One sheet of a servo motor's stator. The finished stack is 110 mm long.
- Rotor: six poles, 108.5 mm across, turning inside at 2000 rpm rated and 2700 rpm at most; it gives about 0.65 T at the stator's bore.
- Winding: three phases of six coils, one coil side to a slot, each side 76 wires of 0.95 mm (54 mm² of copper), put in by hand over a 0.25 mm liner.
- Housing: aluminium, bore 175 mm, heated to 160 °C to take the stack. At work it runs 95 K above room temperature and must still hold 108 Nm. A channel 7 mm wide with a round floor at radius 91 mm, at 253°, fixes the angle.
- The sheets are joined into a stack before winding, and nothing may stand out beyond the bore except in that channel.
- Quantity: 660,000 a year.

Six poles at 2000 rpm mean 100 Hz, and 135 Hz at 2700 rpm, so the sheet must be thin and insulated: M400-50A, 0.5 mm, with the mill's insulating coat. At 660,000 a year a progressive die is the obvious tool.

Eighteen coils with one side to a slot need 36 slots. Each widens from 5.4 to 8.5 mm outward, which keeps the teeth about 4.5 mm wide all along. They carry about 0.65 x 9.6 / 4.55 = 1.4 T. The slot has about 120 mm² for 54 of copper, a fill that hands can manage, and its 2.5 mm mouth passes the wire between the liners. The yoke is 12.6 mm.

The bore of 110 mm leaves a 0.75 mm gap. The outside is 175.25 mm: the heated housing opens by 0.56 mm and lets the stack in, and at work 0.07 to 0.11 mm of grip remains. A round nose fits the housing's channel, and four grooves keep the weld seams below the surface.

The part in build123d (millimetres):

```python
"""Stator lamination."""

import math
from functools import cache
from build123d import *

KEY_CHANNEL_ANGLE = 253
STATOR_D, STATOR_BORE = 175, 110
SHRINK_FIT = 0.25
SHEET_T = 0.5
SLOTS = 36
SLOT = [(54, 1.25), (56, 1.25), (57, 2.7), (75, 4.25, 3.5)]  # half outline: radius, half width, rounding
WELDS, WELD_GROOVE_D, STATOR_KEY_D = 4, 4, 6.8


def polar(radius, angle):
    return radius * math.cos(math.radians(angle)), radius * math.sin(math.radians(angle))


def bolt_circle(diameter, count, start=0):
    return [polar(diameter / 2, start + 360 * k / count) for k in range(count)]


def outline(points, plane=Plane.XY):
    """A closed outline through (u, v) corners; a third number rounds that corner."""
    with BuildSketch(plane) as sketch:
        corners = [p[:2] for p in points]
        clockwise = sum(a[0] * b[1] - b[0] * a[1] for a, b in zip(corners, corners[1:] + corners[:1])) < 0
        Polygon(*(corners[::-1] if clockwise else corners), align=None)
        for u, v, radius in (p for p in points if len(p) == 3):
            fillet(sketch.vertices().sort_by_distance((u, v, 0))[0], radius)
    return sketch.sketch


def mirrored(half):
    """A whole outline from its half."""
    return [(u, -v, *rest) for u, v, *rest in half] + half[::-1]


WELD_GROOVES = bolt_circle(STATOR_D, WELDS, 45)


@cache
def make_stator_lamination():
    with BuildPart() as lamination:
        with BuildSketch():
            Circle((STATOR_D + SHRINK_FIT) / 2)
            with PolarLocations(STATOR_D / 2, 1, KEY_CHANNEL_ANGLE):
                Circle(STATOR_KEY_D / 2)
            Circle(STATOR_BORE / 2, mode=Mode.SUBTRACT)
            with PolarLocations(0, SLOTS):
                add(outline(mirrored(SLOT)), mode=Mode.SUBTRACT)
            with Locations(WELD_GROOVES):
                Circle(WELD_GROOVE_D / 2, mode=Mode.SUBTRACT)
        extrude(amount=SHEET_T)
    return lamination.part


result = make_stator_lamination()
```
